- Ties the tops of two hollow uprights into a stiff frame and carries a robot's head.
- Measured in the frame's plane: the uprights' inner faces are 440 mm apart. Ribs inside them leave room from 8 mm behind the face, 60 mm wide fore and aft.
- Screws come through those ribs 19 mm either side of the middle.
- A moulded arch hides the bar. Its inner face turns each corner with an 88 mm radius and runs across 88 mm above the uprights' ends.
- On top sit a screen bracket, a ceiling camera and the arch's upper shell.
- Load: a sideways push of 90 N at the head, about where the robot tips with all its trays full, 1.16 m above the feet.
- Dry, indoors, out of sight.
- Yearly need 3,000.

Sideways stiffness comes from the two corners, so they should have no joint. A single flat bar of 6061-T6, 50 x 8 mm, is bent to a U and pushed 70 mm down into both uprights. If the feet gave no help at all, each corner would see 90 x 1.16 / 2 = 52 N m. On the 427 mm³ left beside a row of two screw holes that is 122 MPa, about half of the 240 MPa at which 6061-T6 yields.

The bends have an inside radius of 96 mm, twelve times the thickness, which the bar takes without cracking and which follows the arch. The legs lie against the ribs, 8 mm behind the inner faces. Four M5 threads in each leg, in rows 35 mm apart, take the corner's moment as a couple.

The holes are drilled and tapped in a jig after bending, so the bend's scatter does not shift them. On top are M4 threads for the bracket, M3 for the camera, and four plain holes for the screws that draw the arch's shells together.

The part in CadQuery (millimetres):

```python
"""Crossbar. z runs up along the uprights, whose ends lie at z = 1112; x = 0 is midway between them."""

import cadquery as cq

SIDES = (-1, 1)  # left, right
BASE_HALF_WIDTH = 264
UPRIGHT_X = 220
UPRIGHT_TO = 1112
ARCH_R = 88
ARCH_UNDER = UPRIGHT_TO + ARCH_R
RIB_Y = 19
RIB_DEPTH = 8
BAR_W = 50
BAR_T = 8
BAR_LEG = 70
BAR_LIFT = 8.5
BAR_SCREWS = (20, 55)
BAR_UNDER = ARCH_UNDER + BAR_LIFT
BAR_TOP = BAR_UNDER + BAR_T
ARCH_SCREWS = [(s * 126, y) for s in SIDES for y in (-15, 15)]
EYE_Y = 0
BRACKET_SCREWS = [(s * 38, e * 15) for s in SIDES for e in SIDES]
EYE_SCREWS = [(0, EYE_Y + s * 18) for s in SIDES]


def rounded_block(grow):
    """A block as wide as the bar, its upper corners rounded, grown from the uprights' line."""
    x, top, end = UPRIGHT_X + grow, BAR_UNDER + grow - RIB_DEPTH, UPRIGHT_TO - BAR_LEG
    return (
        cq.Workplane("XY", origin=(0, 0, end))
        .box(2 * x, BAR_W, top - end, centered=(True, True, False))
        .edges("|Y and >Z")
        .fillet(ARCH_R + grow)
    )


def bar_screws():
    """Where the crossbar's screws pass the inner wall: y, z."""
    return [(s * RIB_Y, UPRIGHT_TO - down) for s in SIDES for down in BAR_SCREWS]


def crossbar_holes():
    """Holes down through the bar's top, by diameter; 3 and 4 are threads."""
    return {3: EYE_SCREWS, 4: BRACKET_SCREWS, 4.2: ARCH_SCREWS}


bar = rounded_block(RIB_DEPTH + BAR_T).cut(rounded_block(RIB_DEPTH))
for diameter, points in crossbar_holes().items():
    bar = bar.cut(
        cq.Workplane("XY", origin=(0, 0, BAR_TOP))
        .pushPoints(points)
        .circle(diameter / 2)
        .extrude(-2 * BAR_T)
    )
bar = bar.cut(
    cq.Workplane("YZ")
    .pushPoints(bar_screws())
    .circle(2.5)
    .extrude(BASE_HALF_WIDTH, both=True)
)

result = bar
```
